One secondary pole of a current transformer: it joins a winding end to two wire clamps, at 5 A (6 A at most).

- Datum: the shelf it rests on, and the line through two M4 clamp screws 23 mm apart.
- Each screw is tightened to 1.2 N·m and pulls with about 1,500 N.
- Shelf: slotted 6.2 mm wide along the screw line, and missing for 8 mm midway between the screws.
- Pocket: walls 4.7 mm to one side of the line and 8.8 mm to the other, 35.9 mm long, roof 13.6 mm above the shelf.
- Wires of 1 to 6 mm² enter along the wide side, through funnels whose floor rises from 1.3 mm above the shelf outside to 1.7 mm at the pocket. Clamp plates there reach 7.1 mm from the line; the wire must not escape past them.
- The winding end arrives about 5 mm below the shelf, midway, to be soldered.
- 100,000 a year.

One piece of half-hard brass, 1.5 mm thick, does every job: it conducts, takes a thread and solders once tinned. A progressive die makes it flat and bends it.

Sheet of 1.5 mm holds only two pitches of M4. Drawn collars, 5.5 mm across, double the thread to 3 mm and sit in the shelf's slot.

The wide side turns up into two cheeks whose inner faces stand 7.2 mm from the screw line, 0.1 mm beyond the plates. They confine the wire and stop the plates turning. Their tops, 13.5 mm above the shelf, meet the roof and hold the strip down when a screw is backed off.

Between the cheeks a 5 mm tag bends down through the gap in the shelf, with a 2 mm hole for the winding end. Round reliefs part the opposite bends. The waist there is still 9.75 mm², or 0.6 A/mm² at 6 A.

The model, in CadQuery:

```python
"""Terminal strip. One pole, its top on z = 0: two tapped collars, two cheeks, and between these a solder tag for the winding's end."""

import cadquery as cq

SCREW_Y = 11.5
SCREW_D = 4
STRIP_X = (-4.5, 8.7)
STRIP_L = 35.6
STRIP_T = 1.5
STRIP_BEND = 1.2
STRIP_R = 1.5
CHEEK_Y, CHEEK_H, COLLAR_H = 4.5, 12, 1.5  # the cheeks reach the roof, which holds the strip down
TAG_X, TAG_W, TAG_H, SOLDER_Z, SOLDER_D = 5.7, 5, 9.2, 6.7, 2


def bent(start, corner, end, thick, radius, width):
    """A sheet of the given width that runs level from start to its outer corner, and there turns up or down to end."""
    (x, z), rise = corner, thick if end > corner[1] else -thick
    return (
        cq.Workplane("XZ", origin=(0, width / 2, 0))
        .polyline([(start, z), corner, (x, end), (x - thick, end), (x - thick, z + rise), (start, z + rise)])
        .close()
        .extrude(width)
        .edges(cq.selectors.NearestToPointSelector((x - thick, 0, z + rise)))
        .fillet(radius)
        .edges(cq.selectors.NearestToPointSelector((x, 0, z)))
        .fillet(radius + thick)
    )


waist, relief = TAG_X - STRIP_T - STRIP_BEND, CHEEK_Y - TAG_W / 2
gap = (
    cq.Workplane("XY", origin=(waist, 0, -CHEEK_H))
    .moveTo(STRIP_L, -CHEEK_Y)
    .lineTo(0, -CHEEK_Y)
    .threePointArc((-relief / 2, -(TAG_W + relief) / 2), (0, -TAG_W / 2))
    .lineTo(0, TAG_W / 2)
    .threePointArc((-relief / 2, (TAG_W + relief) / 2), (0, CHEEK_Y))
    .lineTo(STRIP_L, CHEEK_Y)
    .close()
    .extrude(2 * CHEEK_H)
)
tag = bent(0, (TAG_X, 0), -TAG_H, STRIP_T, STRIP_BEND, TAG_W)
strip = (
    bent(STRIP_X[0], (STRIP_X[1], -STRIP_T), CHEEK_H, STRIP_T, STRIP_BEND, STRIP_L)
    .cut(gap)
    .union(tag)
    .edges("(|X and (>Z or <Z)) or (|Z and <X)")
    .fillet(STRIP_R)
)

screws = [(0, -SCREW_Y), (0, SCREW_Y)]
collars = (
    cq.Workplane("XY", origin=(0, 0, -STRIP_T))
    .pushPoints(screws)
    .circle((SCREW_D + STRIP_T) / 2)
    .extrude(-COLLAR_H)
)
taps = cq.Workplane("XY").pushPoints(screws).circle(SCREW_D / 2).extrude(-(STRIP_T + COLLAR_H))  # tapped M4
solder = cq.Workplane("YZ", origin=(TAG_X, 0, -SOLDER_Z)).circle(SOLDER_D / 2).extrude(-STRIP_T)

result = strip.union(collars).cut(taps).cut(solder)
```
